- The outer arm of a sack-stacking robot, moved by a rod on its tail.
- Datum: elbow axis and the arm's middle plane. Angles count up from the line to the wrist.
- Elbow: a 90 mm shaft, held over 128 mm centred on the plane. Its 144 mm flange is screwed to the left face with six M10 on a 120 mm circle, the first at 30°.
- Tail: a 50 mm pin 430 mm out at 186°, also held over 128 mm. The rod's eye, R55 and 48 mm wide, sits midway on it, and the rod swings below the tail. The pin's 84 mm head is screwed to the right face with three M6 on a 68 mm circle, the first at 90°.
- Wrist: 1,400 mm out, two taper bearings 50 × 90 × 21.75 mm in faces 110 mm apart, with a 10 mm seal outside the right one and an 11 mm lock nut outside the left. A cap over the nut is screwed to the left face with four M5 on a 106 mm circle, the first at 45°.
- Loads: 173 kg at the wrist; 10.4 kN m peak at the elbow; 57 kN on the tail pin. In a fault, an 80 × 40 mm crush pad hits the tail's underside with 60 kN, 265 mm behind the elbow and 52 mm right of the plane.
- Weight counts. Dusty hall. Make 300 a year.

A long light beam with heavy bosses suits a hollow sand casting, here in ductile iron. A welded box would need its bosses let in and stress relief before boring.

The beam is 100 mm wide and tapers from 140 to 116 mm deep, following the bending moment, with 7 mm walls. Three 50 mm holes in its top carry the core. At the first, 330 mm out, 7.9 kN m remains and the stress is about 110 MPa.

From 200 mm ahead of the elbow backwards the body is 122 mm wide. At the tail it splits into two lugs 60 mm apart, so the rod's eye has 6 mm on each side. A channel open below lets the rod swing. On the right, a solid anvil fills part of that channel, stands 4 mm proud and takes the crush pad.

The wrist seats are 35 mm deep, for a bearing and the seal or nut beside it. Tooling holes in the tail locate the casting for milling from both sides.

The model, in CadQuery:

```python
"""Forearm. From the elbow axis x runs to the wrist and y up; z runs to the right, and the arm's middle plane lies at z = -135."""

import math
import cadquery as cq


def polar(radius, angle, centre=(0, 0)):
    return (centre[0] + radius * math.cos(math.radians(angle)), centre[1] + radius * math.sin(math.radians(angle)))


def bolt_circle(diameter, count, start=0, centre=(0, 0)):
    return [polar(diameter / 2, start + 360 * k / count, centre) for k in range(count)]


FOREARM = 1400
CRANK = 430
TAIL_ANGLE = 186  # the tail droops a little from the forearm's line
TAIL = polar(CRANK, TAIL_ANGLE)
DRAFT = 1
BOSS_DRAFT = 3
STOCK = 4
PRINT = 40
LEAD_IN, DRILL_POINT, LONG_BORE = 0.8, 140, 100  # a long bore is opened and chamfered from both ends
PRESS = 0.015
METRIC = {5: (0.8, 5.5), 6: (1, 6.6), 10: (1.5, 11)}  # pitch and clearance hole, ISO 273
CENTRE = [(0, 0)]
WRIST = [(FOREARM, 0)]
WRIST_BEARING_D = 90
ELBOW_BOSS_D = 150
PLUG_D = 50
LINK_PAD = (80, 40, 42)
LINK_PAD_Z = -83
TAIL_STRIKE = -265
ANVIL, ANVIL_PROUD = (92, 50), 4  # on the tail's lower flank
ROD_MIDDLE = -135
BEAM_W, BEAM_ROOT_R, BEAM_END_R, BEAM_WALL, BEAM_EDGE = 100, 70, 58, 7, 12
ROOT_W, ROOT_R, ROOT_END, TAIL_R, TAIL_GAP = 122, 92, 200, 62, 60
ROOT_FACES, WRIST_FACES, WRIST_SEAT, WRIST_BOSS_D = (-199, -71), (-190, -80), 35, 126
BEAM_PLUGS = (330, 750, 1170)
TOOLING_HOLES = [(-250, 0), (-130, 0)]
ELBOW_SHANK = 90
ELBOW_BOLTS = bolt_circle(120, 6, 30)
WRIST_CAP_SCREWS = bolt_circle(106, 4, 45, WRIST[0])
TAIL_PIN_D = 50
TAIL_SCREWS = bolt_circle(68, 3, 90, TAIL)


def rounded(*points):
    """The corner circles of a polygon of (x, y, radius), anticlockwise; a hollow corner's radius comes out negative."""
    circles = []
    for before, (x, y, radius), after in zip(points[-1:] + points[:-1], points, points[1:] + points[:1]):
        back, on = (cq.Vector(p[0] - x, p[1] - y).normalized() for p in (before, after))
        turn = on.cross(back).z
        centre = cq.Vector(x, y) + (back + on) * (radius / abs(turn))
        circles.append((centre.x, centre.y, math.copysign(radius, turn)))
    return circles


def oblong(x0, x1, y0, y1, radius):
    return rounded((x0, y0, radius), (x1, y0, radius), (x1, y1, radius), (x0, y1, radius))


def flank(first, second):
    """The straight run of a belt from one circle (x, y, radius) to the next: its start, its end and the angle that points outward."""
    (ax, ay, ra), (bx, by, rb) = first, second
    angle = math.degrees(math.atan2(by - ay, bx - ax) - math.acos((ra - rb) / math.hypot(bx - ax, by - ay)))
    return polar(ra, angle, (ax, ay)), polar(rb, angle, (bx, by)), angle


def outline(circles, level, inset=0):
    """The sketch that a belt encloses when it runs anticlockwise round circles (x, y, radius)."""
    circles = [(x, y, radius - inset) for x, y, radius in circles]
    sketch = cq.Workplane("XY", origin=(0, 0, level))
    if len(circles) == 1:
        x, y, radius = circles[0]
        return sketch.pushPoints([(x, y)]).circle(radius)
    runs = [flank(a, b) for a, b in zip(circles, circles[1:] + circles[:1])]
    sketch = sketch.moveTo(*runs[0][0])
    for (_, end, _), (onward, _, _) in zip(runs, runs[1:] + runs[:1]):
        sketch = sketch.lineTo(*end).tangentArcPoint(onward, relative=False)
    return sketch.close()


def slab(circles, parting, faces, edge=0, inset=0):
    """A cast body: an outline drawn with draft from the parting to each of its faces, whose edges are rounded.

    The fillets that a pattern maker lays where two bodies meet are left out."""
    body = cq.Workplane("XY")
    for z in faces:
        body = body.union(outline(circles, parting, inset).extrude(z - parting, taper=DRAFT))
    if edge:
        body = body.edges().filter(lambda e: any(abs(e.Center().z - z) < 0.01 for z in faces)).fillet(edge)
    return body


def spun(spots, *points):
    """At each spot, a solid of revolution about z through points (radius, z)."""
    solid = cq.Workplane("XZ").polyline(points).close().revolve(360, (0, 0, 0), (0, 1, 0)).val()
    return cq.Workplane("XY").pushPoints(spots).eachpoint(lambda place: solid.moved(place))


def boss(spot, d, root, face, stock=STOCK):
    """A round cast boss of diameter d at its face, with draft and machining stock."""
    tip = face + math.copysign(stock, face - root)
    return spun([spot], (0, root), (d / 2 + abs(tip - root) * math.tan(math.radians(BOSS_DRAFT)), root), (d / 2, tip), (0, tip))


def cored(spot, start, *steps):
    """A core through a casting along z, in steps (diameter, up to z), with a tapered print at each end."""
    points, z = [(0, start - PRINT), (steps[0][0] / 2 - 3, start - PRINT)], start
    for d, end in steps:
        points += [(d / 2, z), (d / 2, end)]
        z = end
    return spun([spot], *points, (steps[-1][0] / 2 - 3, z + PRINT), (0, z + PRINT))


def side_print(place):
    """The round print that carries a core through a link's narrow wall."""
    return spun(CENTRE, (0, -25), (PLUG_D / 2, -25), (PLUG_D / 2, PRINT), (0, PRINT + 15)).val().moved(place)


def cutter(side, level, spots, *section):
    """What is machined off at a level, on the face that looks up z (side 1) or down (side -1).

    The section's points are (radius, height above the face)."""
    return spun(spots, *[(r, level + side * height) for r, height in section])


def face(side, level, spots, d):
    """Takes the stock off above the level."""
    return cutter(side, level, spots, (0, STOCK + 1), (d / 2, STOCK + 1), (d / 2, 0), (0, 0))


def seat(side, level, spots, d, depth, through=False):
    """A bore that fits, with its lead-in."""
    r, floor = d / 2, -depth - through
    far_end = [(r, LEAD_IN - depth), (r + LEAD_IN, -depth), (r + LEAD_IN, floor)] if depth > LONG_BORE else [(r, floor)]
    return cutter(side, level, spots, (0, 0), (r + LEAD_IN, 0), (r, -LEAD_IN), *far_end, (0, floor))


def clear(side, level, spots, size, depth):
    _, d = METRIC[size]
    return cutter(side, level, spots, (0, 0), (d / 2, 0), (d / 2, -depth - 1), (0, -depth - 1))


def tapped(side, level, spots, size, depth):
    """A tapped hole, with the drill that goes before the tap."""
    pitch, _ = METRIC[size]
    r, drill_r, drilled = size / 2, (size - pitch) / 2, depth + 2 * pitch
    point = drill_r / math.tan(math.radians(DRILL_POINT / 2))
    return cutter(side, level, spots, (0, 0), (r, 0), (r, -depth), (drill_r, -depth), (drill_r, -drilled), (0, -drilled - point))


def on_flank(first, second, x):
    """The place at x on the straight flank that runs from one circle of an outline to the next; its z points outward."""
    (x0, y0), (x1, y1), angle = flank(first, second)
    y = y0 + (y1 - y0) * (x - x0) / (x1 - x0)
    return cq.Location(cq.Plane((x, y, ROD_MIDDLE), (x1 - x0, y1 - y0, 0), (*polar(1, angle), 0)))


TAIL_OUTLINE = [(*TAIL, TAIL_R), (0, 0, ROOT_R)]
ANVIL_FACE = on_flank(*TAIL_OUTLINE, TAIL_STRIKE) * cq.Location((0, 0, ANVIL_PROUD))


def behind(place, *circles):
    """An outline of circles that are given along a flank, and by their depth behind it."""
    return [(*(place * cq.Location((along, 0, -depth))).toTuple()[0][:2], radius) for along, depth, radius in circles]


def buttress(place, width, depth):
    return behind(place, (5 - width / 2, 5, 5), (width / 2 - 5, 5, 5), (0, depth - 20, 20))


BEAM_OUTLINE = [(FOREARM, 0, BEAM_END_R), (0, 0, BEAM_ROOT_R)]
ROOT_OUTLINE = [*TAIL_OUTLINE, (ROOT_END - 20, -56, 20), (ROOT_END - 20, 56, 20), (0, 0, ROOT_R)]
BEAM_PLUG_PLACES = [on_flank(*BEAM_OUTLINE, x) for x in BEAM_PLUGS]
WRIST_CORE_D, WRIST_WAIST_D = 81, 62
ROOT_SPAN = ROOT_FACES[1] - ROOT_FACES[0]


def about_middle(width):
    return (ROD_MIDDLE - width / 2, ROD_MIDDLE + width / 2)


def anvil():
    """It fills part of the tail's channel, on the right, and meets the crush pad."""
    return slab(buttress(ANVIL_FACE, *ANVIL), about_middle(TAIL_GAP)[1], [LINK_PAD_Z + LINK_PAD[1] / 2], edge=2)


def forearm_skin():
    skin = (
        slab(BEAM_OUTLINE, ROD_MIDDLE, about_middle(BEAM_W), BEAM_EDGE)
        .union(slab(ROOT_OUTLINE, ROD_MIDDLE, about_middle(ROOT_W), edge=10))
        .union(anvil())
        .union(slab([(*WRIST[0], WRIST_BOSS_D / 2)], ROD_MIDDLE, (WRIST_FACES[0] - STOCK, WRIST_FACES[1] + STOCK)))
    )
    for root, level in zip(about_middle(ROOT_W), ROOT_FACES):
        skin = skin.union(boss((0, 0), ELBOW_BOSS_D, root, level)).union(boss(TAIL, 90, root, level))
    return skin


def forearm_core():
    """The hollow beam, and the channel under the tail in which the push rod swings."""
    left, right = WRIST_FACES
    core = slab([(FOREARM - 115, 0, BEAM_END_R + 1), (125, 0, BEAM_ROOT_R - 1)], ROD_MIDDLE, about_middle(BEAM_W - 2 * BEAM_WALL), 6, BEAM_WALL)
    for place in BEAM_PLUG_PLACES:
        core = core.union(side_print(place))
    channel = rounded((TAIL[0] + 70, -150, 15), (-66, -150, 15), (-66, 68, 15), (TAIL[0] + 70, 17, 15))
    return (
        core.union(slab(channel, ROD_MIDDLE, about_middle(ROOT_W - 24), edge=6))
        .cut(anvil())
        .union(slab(oblong(TAIL[0] - 100, TAIL[0] + 100, -160, 75, 15), ROD_MIDDLE, about_middle(TAIL_GAP), edge=6))
        .union(cored((0, 0), ROOT_FACES[0] - STOCK, (ELBOW_SHANK - 6, ROOT_FACES[1] + STOCK)))
        .union(cored(TAIL, ROOT_FACES[0] - STOCK, (TAIL_PIN_D - 6, ROOT_FACES[1] + STOCK)))
        .union(cored(WRIST[0], left - STOCK, (WRIST_CORE_D, ROD_MIDDLE - 5), (WRIST_WAIST_D, ROD_MIDDLE + 5), (WRIST_CORE_D, right + STOCK)))
    )


forearm = forearm_skin().cut(forearm_core())

# wrist bearings, elbow and tail bosses, and tooling holes, on both sides
for side, wrist_face, root_face in zip((-1, 1), WRIST_FACES, ROOT_FACES):
    forearm = (
        forearm.cut(face(side, wrist_face, WRIST, WRIST_BOSS_D + 10))
        .cut(seat(side, wrist_face, WRIST, WRIST_BEARING_D - 2 * PRESS, WRIST_SEAT))
        .cut(face(side, root_face, CENTRE, ELBOW_BOSS_D + 10))
        .cut(face(side, root_face, [TAIL], 100))
        .cut(clear(side, ROD_MIDDLE + side * ROOT_W / 2, TOOLING_HOLES, 6, 14))
    )

# elbow shaft, tail pin and their screws, and the wrist cap's screws
forearm = (
    forearm.cut(seat(1, ROOT_FACES[1], CENTRE, ELBOW_SHANK, ROOT_SPAN, through=True))
    .cut(seat(1, ROOT_FACES[1], [TAIL], TAIL_PIN_D, ROOT_SPAN, through=True))
    .cut(tapped(-1, ROOT_FACES[0], ELBOW_BOLTS, 10, 20))
    .cut(tapped(-1, WRIST_FACES[0], WRIST_CAP_SCREWS, 5, 13))
    .cut(tapped(1, ROOT_FACES[1], TAIL_SCREWS, 6, 15))
)

result = forearm
```
